In a hollow robot joint, this shaft links motor, reducer input, brake and encoder.

- Datum: the end face of the reducer's input hub, with distances toward the brake.
- The hub is 45 mm across and stands 20.5 mm out of the reducer, with four M3 threads on a 36 mm circle.
- The magnet ring has a 51 mm bore and lies from -13 to 5 mm; it is bonded on.
- A 25 x 37 x 7 ball bearing lies from 16.5 to 23.5 mm. Its inner ring is 28.8 mm outside. It must hold the shaft against 250 N either way.
- The brake disc, from 26.5 to 34 mm, has a 25.06 mm bore with two flats 23.44 mm apart. It must slide, and passes 2 N m.
- An encoder ring with a 25 mm bore and set screw lies from 35 to 42.5 mm.
- A 20 mm tube turns separately inside and may not be touched.
- Speed: 3,030 turns a minute. Yearly need: 100.

The tube inside and the bearing outside leave little wall, so the shaft is steel. C45 turns cleanly and can be ground. It is turned from bar in two set-ups.

The front is a cup that fits over the 45 mm hub. Its 5 mm web is screwed to the hub's face, and its outside carries the magnet ring against a 2 mm collar. Motor torque thus goes straight into the reducer.

Behind it, a 21.5 mm bore clears the tube by 0.75 mm a side. The 25 mm journal is ground for the bearing. A shoulder 1.2 mm high takes thrust one way, and a circlip in a 23.9 mm groove takes it the other way. The groove leaves 1.2 mm of wall.

Two flats, 23.4 mm apart, run from behind the circlip to the end. They drive the brake disc and let it float, and the encoder's set screw bears on one. They leave 0.95 mm of wall, enough for 2 N m but easily dented.

The model, in build123d:

```python
"""Medium rotor shaft. Its axis is z, and +z points toward the brake; the brief's datum, the end face of the reducer's hub, lies at z = 68.5."""

import math
from functools import cache
from types import SimpleNamespace as Sizes
from build123d import *

PRESS = 0.006
GAP, BAND, STRETCH = 0.5, 1.2, 0.6  # between a housing and the collar it turns on; the seam ring's rebate, and how far its bore is under size a side


def collar(d, width, screw, count, land=0, depth=None):
    """The mouth that takes a spigot. Its radial screws lie under the seam ring; the loaded collars have a land between the ring and their end."""
    back, wall = land + width, screw + 1.3
    return Sizes(r=d / 2, width=width, screw=screw, count=count, land=land, back=back, screws_at=land + width / 2, wall=wall,
                 bore=d / 2 - BAND - wall, depth=depth or back + 2, ring=d / 2 - BAND - STRETCH)


LAND = 3
ELBOW_COLLAR = collar(116, 11, 4, 12, LAND)
BIG_END = Sizes(name="Large", bearing=(25, 37, 7, 28.8, 6805), steady=(20, 32, 7, 23.8, 6804), tube=(20, 1), brake=80, pilot=44, pcd=70, ring=44, boss=38, supply=3.6, seal=(25, 32, 4),
                clip=Sizes(t=1.2, groove=23.9, slot=1.3, back=3, lug=4.4, wide=4, gap=4.2, hole=2, grams=1.8))  # DIN 471
CAN_FLANGE = 3
PILOT_L = 2
BUSH_SKIRT = 3
COVER_T = 6
SHAFT_FLAT = 0.8
FLAT_Z = 4.4
MOTOR_TRACK = (5, 8)
HOUSING_FLANGE = 4
STEADY_Z = 18
STANDOFFS = (15, 20)


def joint_size(**given):
    """One size of joint, and the stations along its axis that follow from it."""
    s = Sizes(**given)
    s.r = s.collar.r
    s.mouth = s.r - 3
    s.seat = s.flange[1] + CAN_FLANGE
    s.can = s.body / 2 + 2.5
    s.teeth_z = s.flange[0] + 2
    s.cover_z = s.body_end - COVER_T
    s.seal = (s.hub[0], s.cover_seal, 4)
    s.stack_z = s.body_end + 2 + s.winding
    s.stack_end = s.stack_z + s.stack
    s.wall_z = s.stack_end + s.winding + 2
    s.can_end = s.wall_z + s.end.bearing[2] + 2
    s.clip_z = s.can_end + PILOT_L
    s.bearing_z = s.clip_z - s.end.bearing[2]
    s.brake_end = s.can_end + s.brake[0]
    s.shaft_end = s.brake_end + MOTOR_TRACK[1]
    s.tube_end = s.brake_end + STEADY_Z + s.end.steady[2] + 4
    s.board_z = s.brake_end + HOUSING_FLANGE + STANDOFFS[0]
    s.web_z = -GAP - s.collar.width + 5
    s.tube_start = s.web_z - BUSH_SKIRT
    s.riser = s.can + 3.5
    s.lead_r = (s.stator + s.air) / 4 - 1
    return s


MEDIUM = joint_size(name="Medium", collar=ELBOW_COLLAR, end=BIG_END, wall=4, knee=112, tip=50, length=155, slant=(108, 28),
                    frame=25, flange=(14, 22), pcd=99, screw=5, count=12, body=86, body_end=48, teeth=64, out=(74, 57, 6), race=85, tilt=258, cover_seal=52,
                    stator=85, air=63, rotor=51, stack=18, winding=5.5, hub=(45, 36, 3), ratio=101, torque=(140, 190), speed=180,
                    amps=19, brake=(13, 2), lead=(2.2, 6.5), board=92)
CLEAR = {2.5: 2.9, 3: 3.4, 4: 4.5, 5: 5.5, 6: 6.6, 8: 9, 10: 11}
X, Y, Z = Vector(1, 0, 0), Vector(0, 1, 0), Vector(0, 0, 1)
BOTH = (1, -1)
CUT = Mode.SUBTRACT


def polar(r, angle, z=0):
    return Vector(r * math.cos(math.radians(angle)), r * math.sin(math.radians(angle)), z)


def bolt_circle(d, count, z=0, start=None):
    """Evenly spaced points; the first lies half a step from +x, or at start."""
    return [polar(d / 2, (180 / count if start is None else start) + 360 * k / count, z) for k in range(count)]


def corner_of(before, at, after, size):
    """Start, middle and end of a corner that is rounded (size > 0) or chamfered (size < 0, no middle)."""
    a, b = (before - at).normalized(), (after - at).normalized()
    if size < 0:
        return at - a * size, None, at - b * size
    half = math.acos(a.dot(b)) / 2
    run = size / math.tan(half)
    return at + a * run, at + (a + b).normalized() * (size / math.sin(half) - size), at + b * run


def corners(points):
    """The corners of a closed outline of points (x, y), (x, y, radius) or (x, y, -chamfer)."""
    spots = [Vector(p[0], p[1]) for p in points]
    return [corner_of(spots[k - 1], spots[k], spots[(k + 1) % len(spots)], p[2]) if len(p) > 2 and p[2] else (spots[k], None, spots[k])
            for k, p in enumerate(points)]


def sketch(points, plane):
    turns = corners(points)
    with BuildSketch(plane) as outline:
        with BuildLine():
            for (start, middle, end), (following, _, _) in zip(turns, turns[1:] + turns[:1]):
                if middle is not None:
                    ThreePointArc(start, middle, end)
                elif (end - start).length > 1e-6:
                    Line(start, end)
                if (following - end).length > 1e-6:
                    Line(end, following)
        make_face()
    return outline.sketch


def prism(points, axis, start, end, mode=Mode.ADD):
    """An outline in (y, z), (x, z) or (x, y), extruded along x, y or z."""
    plane, way = {"x": (Plane.YZ.offset(start), X), "y": (Plane.XZ.offset(-start), Y), "z": (Plane.XY.offset(start), Z)}[axis]
    extrude(sketch(points, plane), amount=abs(end - start), dir=way * math.copysign(1, end - start), mode=mode)


def oblong(x0, x1, y0, y1, r=0):
    return [(x0, y0, r), (x1, y0, r), (x1, y1, r), (x0, y1, r)]


def block(x0, x1, y0, y1, z0, z1, r=0, mode=Mode.ADD):
    prism(oblong(x0, x1, y0, y1, r), "z", z0, z1, mode)


def turned(profile, at=(0, 0, 0), along=Z, mode=Mode.ADD):
    """A section of (radius, height) points, revolved about the axis through at."""
    frame = Plane(at, z_dir=along)
    revolve(sketch(profile, Plane(at, x_dir=frame.x_dir, z_dir=-frame.y_dir)), Axis(at, along), mode=mode)


def plain(at, along, d, depth, sink=0, ream=False):
    """A drilled hole; sink is a countersink's diameter."""
    return Sizes(at=Vector(at), along=Vector(along), d=d, depth=depth, tap=0, pitch=0, thread=0, sink=sink, ream=ream)


def drill(holes):
    """Cuts the holes; threads are plain, at their major diameter."""
    tools = []
    for h in holes:
        mouth = Plane(h.at, z_dir=h.along)
        tools.append(Solid.make_cylinder(h.d / 2, h.depth, mouth))
        if h.tap:
            tools[-1] = tools[-1].fuse(Solid.make_cylinder(h.tap / 2, h.thread, mouth)).clean()
        if h.sink:
            tools[-1] = tools[-1].fuse(Solid.make_cone(h.sink / 2, h.d / 2, (h.sink - h.d) / 2, mouth)).clean()
    add(tools, mode=CUT)


def rotor_shaft_profile(s, stock=0):
    """The journal is ground; stock is what the lathe leaves on it."""
    seat, journal, bore, front = s.rotor / 2 - 0.02, s.end.bearing[0] / 2 + PRESS / 2, s.end.tube[0] / 2 + 0.75, s.stack_z - 2
    return [(s.hub[0] / 2, front, -0.5), (seat + 2, front), (seat + 2, s.stack_z), (seat, s.stack_z), (seat, s.stack_end, -0.5), (journal + 1.2, s.stack_end), (journal + 1.2, s.bearing_z),
            (journal + stock, s.bearing_z), (journal + stock, s.shaft_end, -0.4 - stock), (bore, s.shaft_end), (bore, s.stack_end - 5), (s.hub[0] / 2, s.stack_end - 5)]


def rotor_shaft_holes(s):
    return [plain(p, Z, CLEAR[s.hub[2]], 5) for p in bolt_circle(s.hub[1], 4, s.stack_end - 5)]


def shaft_flat(end):
    """How far each of the two flats lies from the axis."""
    return end.bearing[0] / 2 - SHAFT_FLAT


def rotor_shaft(s):
    """Sits on the wave generator's hub and carries the rotor and the motor's encoder ring; the brake disc floats on its two flats.
    Its shoulder and a circlip take the reducer's thrust, either way, into the rear bearing."""
    flat, clip = shaft_flat(s.end), s.end.clip
    with BuildPart() as part:
        turned(rotor_shaft_profile(s))
        turned(oblong(clip.groove / 2, s.end.bearing[1] / 2, s.clip_z, s.clip_z + clip.slot), mode=CUT)
        for side in BOTH:
            block(side * flat, side * (flat + 1), -10, 10, s.can_end + FLAT_Z, s.shaft_end, mode=CUT)
        drill(rotor_shaft_holes(s))
    return part.part


@cache
def make_medium_rotor_shaft():
    return rotor_shaft(MEDIUM)


result = make_medium_rotor_shaft()
```
